Two of these runners, one on each flat side of a small plane, stand on the bench and stop the cut when a strip between them has reached its thickness. From the middle of the plane's sole, each is clamped by M4 screws 37 mm ahead and 37 mm behind, 5.5 mm above the sole, with 375 N each under 9 mm washers. It must set anywhere from level with the sole to at least 20 mm below, and the pair must carry a 100 N lean that may fall 31 mm ahead of the middle. The screws reach 12.2 mm past their washers; at least 6 mm must enter the body, whose thread is 7.4 deep. The yearly quantity is 3,000.

Stepless height under finger screws points to slots and friction. The body's face alone holds 375 × 0.15 = 56 N at each screw. The lean puts at most 68 / 74 = 92% of its 100 N on the two front screws, or 46 N each.

I mill the skid from 6061-T6 flat bar and anodise it. The screws allow a thickness between 4.8 and 6.2 mm. At 6 mm, 6.2 mm of thread enters the body.

A slot in each upright lets the screw travel 23 mm. It is 4.6 wide, so the skid can rise 0.3 mm past the sole and stay clear of the wood, and the 9 mm washer still bears 1.9 mm on each side, beyond the slot's chamfers.

The runner is 98.5 mm long between its sharp corners, 97.5 mm once they are rounded, and joins two uprights 36.5 mm high. Between them it dips to about 9 mm. The uprights narrow toward the top but keep at least 3.9 mm of wall beside the slot's upper end.

The outline is symmetric and both faces are chamfered alike, so one piece fits either side. Inside corners are rounded for the cutter.

The part in CadQuery (millimetres):

```python
"""Skid, lying flat: x runs along the plane from its middle, y up from the runner's foot (the sizes named _Z too), z through the thickness."""

from math import radians, tan
import cadquery as cq

BREAK = 0.3
THUMB_X, THUMB_Z = 37, 5.5
SKID_L, SKID_H, SKID_T, SKID_R, SKID_OUTER_LEAN, SKID_INNER_LEAN = 98.5, 36.5, 6, 2.5, 10, 16.5
NOTCH_X, NOTCH_Z, NOTCH_R, VALLEY_Z, VALLEY_R = 26.5, 15, 1.6, 8.7, 12
SLOT_W, SKID_DROP = 4.6, 23


def skid_body():
    """The runner and its two uprights. The slots let it rise a little past the sole, and drop a little past SKID_DROP."""
    top_outer = SKID_L / 2 - SKID_H * tan(radians(SKID_OUTER_LEAN))
    top_inner = NOTCH_X + (SKID_H - NOTCH_Z) * tan(radians(SKID_INNER_LEAN))
    half = [(SKID_L / 2, 0), (top_outer, SKID_H), (top_inner, SKID_H), (NOTCH_X, NOTCH_Z)]
    points = [*half, (0, VALLEY_Z), *[(-x, z) for x, z in reversed(half)]]
    body = cq.Workplane("XY").polyline(points).close().extrude(SKID_T)
    for height, radius in ((0, SKID_R), (SKID_H, SKID_R), (NOTCH_Z, NOTCH_R), (VALLEY_Z, VALLEY_R)):
        body = body.edges("|Z").filter(lambda e: abs(e.Center().y - height) < 0.001).fillet(radius)
    slots = (
        cq.Workplane("XY")
        .pushPoints([(x, THUMB_Z + SKID_DROP / 2) for x in (-THUMB_X, THUMB_X)])
        .slot2D(SKID_DROP + SLOT_W, SLOT_W, 90)
        .extrude(SKID_T)
    )
    return body.cut(slots)


skid = skid_body().faces("|Z").edges().chamfer(BREAK)

result = skid
```
